Eight M5 bolts hold the plastic tanks of a drone down onto its body, and each needs a solid stop round it. Without one, tightening would crush the foam under the tank and pull the decks together. 800 a year.

Start from the lower deck's upper face, at height 0. The bolt comes up through a slot there, 5.5 mm wide and up to 11.5 long. At 59.5 a brass insert in the tank, 8 mm across, must be drawn down hard onto the stop. On the way up the part passes a slot in the upper deck that is 10.3 mm wide. Between the decks stands a side wall, whose two flanges have notches 13 to 16 mm wide for the part to pass.

Tanks vary in size, so the bolt stands where the insert happens to be. The part has to slide along the slots with it during fitting. It is dropped in from above, and gets wet with spray.

A plain piece of tube does this, sawn from 6061-T6 stock of 10 by 2 mm. Nothing on it needs machining except the two ends.

Its length is 59.5 mm, so insert, spacer and deck form one solid stack when the bolt is tight. The foam keeps the height that this leaves it.

The 10 mm outside slides in the 10.3 mm slot. At the bottom it bridges the 5.5 mm slot with 2 mm of bearing on either side, wherever along the slot it stands.

The 6 mm bore gives the M5 bolt half a millimetre of play all round, which helps it find the insert. The 2 mm wall leaves 50 mm² of metal, 3.5 times the bolt's own stress area of 14.2 mm², so the tube's wall is under far less stress than the bolt. The top end is the tightest place: the 8 mm insert bears there on a ring of only 22 mm² round the 6 mm bore, 1.5 times the bolt's stress area. So the bolt is tightened to 3 N m and no more. That pulls with about 3 kN and presses the ring with 136 MPa, half the 276 MPa at which 6061-T6 yields.

The model, in CadQuery:

```python
"""Tank spacer. It drops through the upper deck and the notches of a side wall, and spans a slot of the lower deck; the tank's insert is drawn down onto it."""

import cadquery as cq

ARM_Z = 332
DECK_T, BAY_H = 2, 54
BAY_FLOOR, BAY_ROOF = ARM_Z - BAY_H / 2, ARM_Z + BAY_H / 2
DECK_TOP = BAY_ROOF + DECK_T
PAD_T = 3.5
TANK_Z = DECK_TOP + PAD_T
SPACER_D = 10
SPACER_WALL = 2
TANK_SPACER_L = TANK_Z - BAY_FLOOR
diameter = SPACER_D
wall = SPACER_WALL
length = TANK_SPACER_L

result = (
    cq.Workplane("XY")
    .circle(diameter / 2)
    .circle(diameter / 2 - wall)
    .extrude(length)
)
```
